A stabiliser foot is a round pad that must stand still on the floor while its M20 screw is turned from above. Design the hub that joins the two.

Heights are from the top of the pad's plate. The screw stands head down on a thrust washer 1.5 mm thick, which lies on the plate. Its hexagon is 30 mm across flats and 12.5 mm high. The plate has four M6 holes on a 47 mm radius, at 45° to the axes, and an air port on the same radius, on one axis, that must stay open. A 2 mm sheet cover lies over the plate and wraps the hub, with a 71 mm central hole; the underside of its top is 18 mm up.

The floor's push, up to 3.7 kN, goes through the washer. The hub lifts the pad, about 50 N, and an arm comes to rest on its top, 28 mm up. 400 a year.

The floor load bypasses the hub, so it only has to trap the screw's head, guide the screw and lift the pad. Aluminium 6061-T6 is strong enough and keeps the foot light to swing.

A pocket in the underside, 36 mm across, clears the hexagon's 34.6 mm corners. It is 14.5 mm deep for a washer and head of 14 mm, so the screw turns with 0.5 mm of play. Above it, 13.5 mm of solid metal with a 20.2 mm bore steadies the screw and lifts the pad by its head.

The flange is 116 mm across and 18 mm thick, wide enough for the four 6.6 mm screw holes. The boss above is 70 mm across, fits the cover's hole and ends at 28 mm as a flat stop for the arm. A 14 mm hole keeps the air port open, which lets air in under the pad.

All main faces are turned, and only the outer holes are drilled.

CAD program (build123d, mm):

```python
"""Foot hub. Shuts in the head of the foot's screw, which turns on a thrust washer while the pad stands still."""

import math
from build123d import *

PAD_PLATE_Z = 30
PAD_PLATE_T = 10
PAD_HUB_Z = PAD_PLATE_Z + PAD_PLATE_T
PAD_HUB_D, PAD_HUB_T, PAD_BOSS_D, PAD_BOSS_TOP, PAD_SCREW_R = 116, 18, 70, 68, 47
PORT_WAY_D = 14
STUD_D = 20
SWIVEL_D = 36
SWIVEL_DEPTH = 14.5
CLEAR = {3: 3.4, 5: 5.5, 6: 6.6, 8: 9, 10: 11, 12: 13.5, 16: 17.5, 20: 21}
BASE = (Align.CENTER, Align.CENTER, Align.MIN)
CUT = Mode.SUBTRACT


def sin(degrees):
    return math.sin(math.radians(degrees))


def cos(degrees):
    return math.cos(math.radians(degrees))


def polar(start, length, angle):
    return start[0] + length * cos(angle), start[1] + length * sin(angle)


PAD_SCREWS = [polar((0, 0), PAD_SCREW_R, 45 + 90 * i) for i in range(4)]
PAD_PORT = (0, PAD_SCREW_R)  # the plate's air port


def rims(part):
    return part.edges().filter_by(GeomType.CIRCLE)


swivel = True

top = PAD_BOSS_TOP - PAD_HUB_Z
with BuildPart() as hub:
    Cylinder(PAD_HUB_D / 2, PAD_HUB_T, align=BASE)
    Cylinder(PAD_BOSS_D / 2, top, align=BASE)
    if swivel:
        Cylinder(SWIVEL_D / 2, SWIVEL_DEPTH, align=BASE, mode=CUT)
    chamfer(rims(hub).group_by(Axis.Z)[0] + rims(hub).group_by(Axis.Z)[-1], 1)
    Hole((STUD_D + 0.2 * swivel) / 2)
    with Locations(*PAD_SCREWS):
        Hole(CLEAR[6] / 2)
    with Locations(PAD_PORT):
        Hole(PORT_WAY_D / 2)

result = hub.part
```
